- Flywheel and crank of a hand-turned model engine. It should look like a mill engine's wheel and stay at any angle where it is left.
- Datum: shaft axis and the bearing's front face.
- Shaft: 9.97 mm, ending 21 mm in front of the bearing. It has a flat 4.5 mm from the axis, centred 4.5 mm in front of the bearing and 123 degrees anticlockwise from the crank.
- Crank pin: M6 thread, 9 mm long, 30 mm from the axis, seated 21 mm in front of the bearing.
- Pin, handle and the rod's share weigh about 65 g at that radius. The rod sweeps just in front of the pin's seat.
- A hand may push with 100 N, up to 44 mm in front of the seat.
- Room: 85 mm radius, but only 76 mm level with the pin's seat, where the rod bends back past the rim; the frame's face lies 1 mm behind the datum.
- 400 a year, dry rooms.

The wheel must balance 65 g × 30 mm, about 2 kg·mm, plus its own crank web. I fill the window opposite the crank from 57 mm radius out to the rim, and add a 2 mm pad on its back. Balance is to be checked on the first castings.

Grey iron cast flat gives the traditional look at this number: 145 mm across, six tapering spokes and a rim 6.5 mm deep. Spokes and windows have draft and rounded edges. Rim, rear boss and front seats carry 1.5 mm of stock for turning.

The web is 10 mm thick at the crank, so the 9 mm thread is fully held and does not stick out behind. A 24 mm boss runs back to 0.1 mm from the bearing. It gives the lathe something to grip, and it takes an M4 set screw onto the shaft's flat, which fixes the crank's angle.

CAD program (CadQuery, mm):

```python
"""Flywheel. z points to the front, from the frame's face, 1 mm behind the bearing's front face."""

import math
import cadquery as cq

STOCK = 1.5  # of castings: mm for machining
SHAFT_D = 10
WHEEL_D, RIM, WEIGHT_R, HUB_D, WEB_R = 145, 6.5, 57, 44, 10
SPOKES, SPOKE_ROOT, SPOKE_TIP = 6, 8.5, 7
WHEEL_BACK, WHEEL_T, WHEEL_FACE, RIM_EDGE = 12, 8, 22, 0.8
BOSS_D, BOSS_L, BOSS_Z, WHEEL_SCREW_Z = 24, 8, 1.1, 5.5
PAD_R, PAD_W, PAD_T, PAD_ANGLE = 65, 12, 2, 52  # pad behind the weight, which brings the crank into balance
CRANK_R = 30
CON_W = 16
ADVANCE = 31
SLANT = 2
ECC_ANGLES = [SLANT + side * (90 - ADVANCE) for side in (-1, 1)]  # of the shaft's two eccentrics, from the crank; the wheel's set screw lies opposite the first
WHEEL_SCREW_ANGLE = ECC_ANGLES[0] + 180


def polar(length, angle, center=(0, 0)):
    a = math.radians(angle)
    return center[0] + length * math.cos(a), center[1] + length * math.sin(a)


def drafted(sketch, start, end, angle):
    """A cast feature: the sketch at level start, narrowing toward level end."""
    feature = cq.Workplane("XY").placeSketch(sketch).extrude(abs(end - start), taper=angle)
    if end < start:
        feature = feature.mirror("XY")
    return feature.translate((0, 0, start))


def wheel_window(radius, corner):
    half = 180 / SPOKES
    flank = [polar(width / 2, half - 90, polar(r, half))
             for r, width in ((HUB_D / 3, SPOKE_ROOT), (WHEEL_D / 2 + 8, SPOKE_TIP))]
    points = [(x, -y) for x, y in flank] + flank[::-1]
    return (
        cq.Sketch()
        .polygon(points + points[:1])
        .circle(radius, mode="i")
        .circle(HUB_D / 2 + 0.5, mode="s")
        .clean()
        .vertices("<Y or >Y").fillet(corner).reset()
        .vertices("<X").fillet(2).reset()
    )


def wheel_web(margin=0):
    """The hub and the crank pin's boss, joined by tangents."""
    hub_r, pin_r, pin = HUB_D / 2 + margin, WEB_R + margin, (CRANK_R, 0)
    lean = math.degrees(math.acos((HUB_D / 2 - WEB_R) / CRANK_R))
    outline = (
        cq.Workplane("XY")
        .moveTo(*polar(hub_r, lean))
        .threePointArc((-hub_r, 0), polar(hub_r, -lean))
        .lineTo(*polar(pin_r, -lean, pin))
        .threePointArc((CRANK_R + pin_r, 0), polar(pin_r, lean, pin))
        .close()
    )
    return cq.Sketch().face(outline.val())


def balance_pad():
    inner, outer = PAD_R - PAD_W / 2, PAD_R + PAD_W / 2
    a, b = 180 - PAD_ANGLE / 2, 180 + PAD_ANGLE / 2
    outline = (
        cq.Workplane("XY")
        .moveTo(*polar(outer, a))
        .threePointArc((-outer, 0), polar(outer, b))
        .threePointArc(polar(PAD_W / 2, b + 90, polar(PAD_R, b)), polar(inner, b))
        .threePointArc((-inner, 0), polar(inner, a))
        .threePointArc(polar(PAD_W / 2, a - 90, polar(PAD_R, a)), polar(outer, a))
        .close()
    )
    return cq.Sketch().face(outline.val())


def wheel_pattern():
    """The crank points along x. Parted in the middle of the rim."""
    middle, sides = WHEEL_BACK + WHEEL_T / 2, (WHEEL_BACK, WHEEL_BACK + WHEEL_T)
    disc = cq.Sketch().circle(WHEEL_D / 2 + STOCK)
    windows = cq.Sketch().face(wheel_window(WEIGHT_R, 6), angle=180)  # leaves the balance weight
    for i in range(1, SPOKES):
        windows = windows.face(wheel_window(WHEEL_D / 2 - RIM, 2), angle=180 + i * 360 / SPOKES)
    windows = windows.face(wheel_web(0.3), mode="s")

    wheel = drafted(disc, middle, sides[0], 3).union(drafted(disc, middle, sides[1], 3))
    for face in sides:
        wheel = wheel.cut(drafted(windows, face, middle, 5))
    rims = [edge for face in wheel.faces("|Z").vals() for wire in face.innerWires() for edge in wire.Edges()]
    wheel = wheel.newObject(rims).fillet(1)

    wheel = wheel.union(drafted(wheel_web(), middle, WHEEL_FACE - 1, 3))
    wheel = wheel.union(drafted(balance_pad(), WHEEL_BACK, WHEEL_BACK - PAD_T, 45))
    for x, d in (0, BOSS_D), (CRANK_R, CON_W):
        wheel = wheel.union(cq.Workplane(obj=cq.Solid.makeCone(
            d / 2 + 0.3, d / 2, 1 + STOCK, pnt=cq.Vector(x, 0, WHEEL_FACE - 1))))
    boss_r = BOSS_D / 2 + STOCK
    wheel = wheel.union(cq.Workplane(obj=cq.Solid.makeCone(
        boss_r, boss_r + 0.3, WHEEL_BACK - BOSS_Z + STOCK, pnt=cq.Vector(0, 0, BOSS_Z - STOCK))))
    return (
        wheel.edges("%CIRCLE")
        .filter(lambda edge: abs(edge.radius() - boss_r - 0.3) < 0.01)
        .fillet(2)
    )


# the turned outline
back, front, rim = BOSS_Z + BOSS_L, WHEEL_BACK + WHEEL_T, WHEEL_D / 2
turned = (
    cq.Workplane("XZ")
    .polyline([(0, BOSS_Z), (BOSS_D / 2, BOSS_Z), (BOSS_D / 2, back), (rim, back), (rim, front - RIM_EDGE),
               (rim - 2 - RIM_EDGE, front + 2), (0, WHEEL_FACE)])
    .close()
    .revolve(360, (0, 0, 0), (0, 1, 0))
)
bores = (
    cq.Workplane("XY")
    .circle(SHAFT_D / 2)
    .moveTo(CRANK_R, 0).circle(6 / 2)
    .extrude(WHEEL_FACE + 5)
)
screw_hole = (
    cq.Workplane(cq.Plane(origin=(0, 0, WHEEL_SCREW_Z), xDir=(0, 0, 1), normal=(*polar(1, WHEEL_SCREW_ANGLE), 0)))
    .circle(4 / 2)
    .extrude(BOSS_D / 2)
)

result = wheel_pattern().intersect(turned).cut(bores).cut(screw_hole)
```
